Grippers bolt to a robot's wrist through this part. On the tool side it must offer the holes of ISO 9409-1-50-4-M6: four M6 threads on a 50 mm pitch circle, a 31.5 mm centring bore and a 6 mm dowel hole on that circle, midway between two threads.

Zero is the reducer's output face, 70 mm across, with a 20 mm centring recess 4 mm deep. It has eight M5 threads, 7 mm deep, on a 60 mm circle, the first 22.5 degrees from the dowel hole. The reducer's still case, 90 mm across, stands 1 mm behind that face. A 4 mm gauge pin must pass through, and on through a hole in the case, at 40.5 mm radius, a quarter turn from the dowel hole, to set the axis's zero.

Load: 8 kg, 56 N m of peak torque, and grippers changed by every renter. 400 a year.

Renters will bolt grippers on and off for years, so the threads should be steel. C45 turned from bar gives that, and thin nickel, 8 micrometres, keeps the fits clean without paint. It narrows each bore by 16 micrometres, more than the 12 that H7 allows the dowel and gauge holes, so before plating the bores are finished 16 micrometres larger and the spigot as much smaller.

The gauge pin sits at 40.5 mm radius, so the flange is 90 mm across and the pin gets a reamed hole right through. A spigot of 19.97 mm, 3 mm high, centres it in the reducer.

Two rings of holes have to share the face. The eight M5 heads sink into 10 mm counterbores 8 mm deep, so nothing stands above the tool face. At 22.5 degrees they fall between the M6 threads and the dowel hole, with 3.8 mm of metal left. The flange is 22 mm thick: 14 mm remain under the heads, and an M5 x 20 screw then enters the reducer by 6 of its 7 mm.

With 7 kN in each screw, friction holds 8 x 7,000 x 0.12 x 0.030 = 202 N m, against a 56 N m peak. The 31.5 mm bore is 6 mm deep.

CAD program (build123d, mm):

```python
"""Tool flange."""

import math
from collections import namedtuple
from build123d import *

Seat = namedtuple("Seat", "face d depth over core", defaults=[0, 6, 0])  # a machined round face or bore, cleared from `over` above its face, round a `core` that stays
Flat = namedtuple("Flat", "face length width over", defaults=[6])  # a machined oblong face
Holes = namedtuple("Holes", "face points d depth kind pitch", defaults=["drill", None])  # kind: drill, sink, chamfer, ream, ream through, tap, tap through
Steps = namedtuple("Steps", "outside inside cone", defaults=[(), None])  # a turned piece: (diameter, from, to) for each step; the corner that leads into a seal or a bore, as (z, off the diameter, long)


def face(origin, up, along=None):
    """A working face: its centre, the way that it looks, and its first axis."""
    return Plane(origin, x_dir=along or ((0, 1, 0) if up[0] else (1, 0, 0)), z_dir=up)


def polar(radius, angle, centre=(0, 0)):
    return (centre[0] + radius * math.cos(math.radians(angle)), centre[1] + radius * math.sin(math.radians(angle)))


def circle_of(pcd, count, start=0):
    return [polar(pcd / 2, start + 360 * k / count) for k in range(count)]


DOWN = (0, 0, -1)
CENTRE = [(0, 0)]
LEAD = 0.5  # lead-in chamfer of seats, bores and shaft ends
PLAY = 0.03  # off the diameter of a pilot
DRILL_POINT = 140
PITCH = {3: 0.5, 4: 0.7, 5: 0.8, 6: 1, 8: 1.25, 10: 1.5, 12: 1.75, 16: 2}
CLEAR = {3: 3.4, 4: 4.5, 5: 5.5, 6: 6.6, 8: 9, 10: 11, 12: 13.5}
WAVE_PCD, WAVE_OUT_PCD, WAVE_SCREWS, WAVE_PILOT = 81, 60, 8, 20
TOOL_GAUGE = 4
FLANGE_D, FLANGE_THICK = 90, 22
ISO_PCD, ISO_CENTRE, ISO_DEPTH = 50, 31.5, 6  # ISO 9409-1-50-4-M6
WAVE_OUT_POINTS = circle_of(WAVE_OUT_PCD, WAVE_SCREWS, 22.5)
WAVE_GAUGE = (0, -WAVE_PCD / 2)  # at the back, seen from below
TOOL_FLANGE = Steps([(FLANGE_D, -FLANGE_THICK, 0), (WAVE_PILOT - PLAY, 0, 3)], [(ISO_CENTRE, -FLANGE_THICK, ISO_DEPTH - FLANGE_THICK)])
TOOL_FACE = face((0, 0, -FLANGE_THICK), DOWN)
FLANGE_HOLES = [Holes(TOOL_FACE, WAVE_OUT_POINTS, 10, 8, "sink"), Holes(TOOL_FACE, WAVE_OUT_POINTS, CLEAR[5], FLANGE_THICK), Holes(TOOL_FACE, circle_of(ISO_PCD, 4, 45), 6, 12, "tap"), Holes(TOOL_FACE, [(ISO_PCD / 2, 0)], 6, 8, "ream"),
                Holes(TOOL_FACE, [WAVE_GAUGE], TOOL_GAUGE, FLANGE_THICK + 1, "ream through")]


def outline(*corners):
    """A closed sketch through corners (x, y), or (x, y, radius) where they are rounded."""
    with BuildSketch() as sketch:
        Polygon(*[corner[:2] for corner in corners], align=None)
        for x, y, *radius in corners:
            if radius:
                fillet(sketch.vertices().sort_by_distance((x, y, 0))[0], radius[0])
    return sketch.sketch


def oblong(length, width, radius, centre=(0, 0)):
    with BuildSketch() as sketch:
        with Locations(centre):
            RectangleRounded(length, width, radius)
    return sketch.sketch


def drilled(holes):
    """Diameter and depth of the drill that comes before a tap or a reamer."""
    pitch = holes.pitch or PITCH.get(holes.d)
    if holes.kind.startswith("tap"):
        return round((holes.d - pitch) * 20) / 20, holes.depth + (3 * pitch if holes.kind == "tap" else 1)
    if holes.kind.startswith("ream"):
        return holes.d - 0.2, holes.depth + 1
    return holes.d, holes.depth + (holes.kind == "drill")


def cutter(cut):
    """The metal that one face, seat or hole takes away, about its own centre."""
    if isinstance(cut, Flat):
        with BuildPart() as room:
            extrude(oblong(cut.length, cut.width, 10), amount=cut.over)
        return room.part
    r = cut.d / 2
    if isinstance(cut, Seat):
        lead = LEAD if cut.depth and cut.over else 0
        side = [(r + lead, cut.over), *([(r + lead, 0), (r, -lead)] if lead else []), (r, -cut.depth), (cut.core / 2, -cut.depth)]
    elif cut.kind == "chamfer":
        side = [(r + cut.depth + 1, 1), (r - 1, -cut.depth - 1), (0, -cut.depth - 1)]
    else:
        core, depth = drilled(cut)
        point = 0 if cut.kind == "sink" else core / 2 / math.tan(math.radians(DRILL_POINT / 2))
        side = [(r, 1), *([(r, -cut.depth), (core / 2, -cut.depth)] if cut.kind in ("tap", "ream") else []), (core / 2 if cut.kind in ("tap", "ream") else r, -depth), (0, -depth - point)]
    with BuildPart() as room:
        revolve(Plane.XZ * outline((side[-1][0], side[0][1]), *side), Axis.Z)
    return room.part


def machine(cuts):
    """Takes the listed faces, seats and holes out of the part that is being built."""
    tools = [(cut.face.location, cutter(cut), getattr(cut, "points", CENTRE)) for cut in cuts]
    add([place * Pos(point) * tool for place, tool, points in tools for point in points], mode=Mode.SUBTRACT)


def contour(steps, inside=False, cone=None):
    """The (diameter, z) corners of a row of turned steps, with a chamfer on each outer corner that has room for one, and the lead-in `cone`."""
    way, points = (1 if inside else -1), []
    for k, (d, start, end) in enumerate(steps):
        for z, j, inward in ((start, k - 1, 1), (end, k + 1, -1)):
            step = way * (steps[j][0] - d) if j in range(len(steps)) else d
            off, long = cone[1:] if cone and z == cone[0] and step > 0 else (2 * LEAD, LEAD) if step > 3 * LEAD else (0, 0)
            points += [(d + way * off, z), (d, z + inward * long)][::inward]
    return [point for before, point in zip([None, *points], points) if not before or math.dist(before, point) > 0.001]


def bore_contour(steps):
    """The bore's corners; the floor of a blind bore is square."""
    points = contour(steps.inside, True)
    if steps.inside[-1][2] < steps.outside[-1][2]:
        points[-2:] = [(steps.inside[-1][0], steps.inside[-1][2])]
    if steps.inside[0][1] > steps.outside[0][1]:
        points[:2] = [steps.inside[0][:2]]
    return points


def turn(steps):
    """Revolves a turned piece, and its bore, into the part that is being built."""
    for points, mode in ((contour(steps.outside, cone=steps.cone), Mode.ADD), (steps.inside and bore_contour(steps), Mode.SUBTRACT)):
        if points:
            revolve(Plane.XZ * outline((0, points[0][1]), *[(d / 2, z) for d, z in points], (0, points[-1][1])), Axis.Z, mode=mode)


steps = TOOL_FLANGE
holes = FLANGE_HOLES

with BuildPart() as piece:
    turn(steps)
    if holes:
        machine(holes)

result = piece.part
```
